Design the outline and drilling of the circuit board that joins a network jack's spring contacts to its wire terminals. Measure x from the mid-plane and y forwards from the rear, in mm. A wall ends at y 1.1. The tray is 14.3 wide, narrowing to 14.0 at y 15.5; from there the room is 10.4 wide and narrows by 3 degrees a side. Ledges carry the board beyond x ±6.1, and the clear height above them is 1.0. From y 20.4, shelves at the ledges' height carry its front beyond x ±4.1. The contacts' legs dip into the board's level at y 22.2. Contact tails, 0.45 square, stand every 1.02 from x -3.57 to 3.57, alternately at y 18.9 and 16.6, and are held by a carrier. Terminal tails, 0.8 x 0.4, stand at x ±4.25 (y 2.4, 12.4) and ±5.25 (y 5.0, 9.8) and must stay upright until soldered. Each path carries 1.5 A. Quantity: 1,000,000 a year.

FR4, 1.0 mm thick, fills the clear height and bears soldering. Boards are drilled and routed in panels, and the tracks follow as separate artwork.

The rear part is 13.6 mm wide, so it overlaps each ledge by about 0.7 mm. At y 14.8, before the room narrows, it steps down to 9.4 mm, which still overlaps each shelf by 0.6 mm. It ends at y 21.9, 0.3 mm before the contacts' legs reach its level. Corners are rounded to 0.5 mm.

The contact tails measure 0.64 mm across their corners and get 0.75 mm holes, since the carrier already holds them. The terminal tails measure 0.89 mm across theirs. Their 0.8 mm holes are 0.09 mm tight, so the terminals stand as pressed until they are soldered.

CAD program (CadQuery, mm):

```python
"""Board."""

import cadquery as cq

PLAY = 0.1
WALL = 1.1  # the wall behind the board ends at this y
LENGTH = 27.6
HEAD_Y = LENGTH - 12.1
PITCH = 1.02
BANK_L = 13.8
BANK_MID = BANK_L / 2
WIRE_X, WIRE_YS = 4.75, (-5.0, -2.4, 2.4, 5.0)
BOARD_W = 13.6
BOARD_T = 1.0
BOARD_R = 0.5
BOARD_REAR, BOARD_STEP, BOARD_FRONT, BOARD_NOSE_W = WALL + 2 * PLAY, HEAD_Y - 0.7, 21.9, 9.4
CONTACT_HOLE = 0.75
IDC_HOLE = 0.8
STAGGER = 0.5
TAIL_OFFSET = 0.5
LONG_Y = 16.6
SHORT_Y = 18.9
PINS = {n: ((n - 4.5) * PITCH, SHORT_Y if n % 2 else LONG_Y) for n in range(1, 9)}
BANK_PINS = {-1: (4, 5, 1, 2), 1: (6, 3, 8, 7)}
IDCS = {n: (side * (WIRE_X + way * STAGGER), BANK_MID + y)
        for side, pins in BANK_PINS.items() for n, y, way in zip(pins, WIRE_YS, (-1, 1, 1, -1))}
IDC_TAILS = {n: (x, y + TAIL_OFFSET) for n, (x, y) in IDCS.items()}


def symmetric(*half):
    """Sketches an outline from its right half, given from the bottom up."""
    return cq.Workplane("XY").polyline([*half, *[(-u, v) for u, v in reversed(half)]]).close()


board = (
    symmetric((BOARD_W / 2, BOARD_REAR), (BOARD_W / 2, BOARD_STEP), (BOARD_NOSE_W / 2, BOARD_STEP), (BOARD_NOSE_W / 2, BOARD_FRONT))
    .extrude(BOARD_T)
    .edges("|Z")
    .fillet(BOARD_R)
)
board = (
    board.faces(">Z")
    .workplane(origin=(0, 0, BOARD_T))
    .pushPoints(list(PINS.values()))
    .hole(CONTACT_HOLE)
)
board = (
    board.faces(">Z")
    .workplane(origin=(0, 0, BOARD_T))
    .pushPoints(list(IDC_TAILS.values()))
    .hole(IDC_HOLE)
)

result = board
```
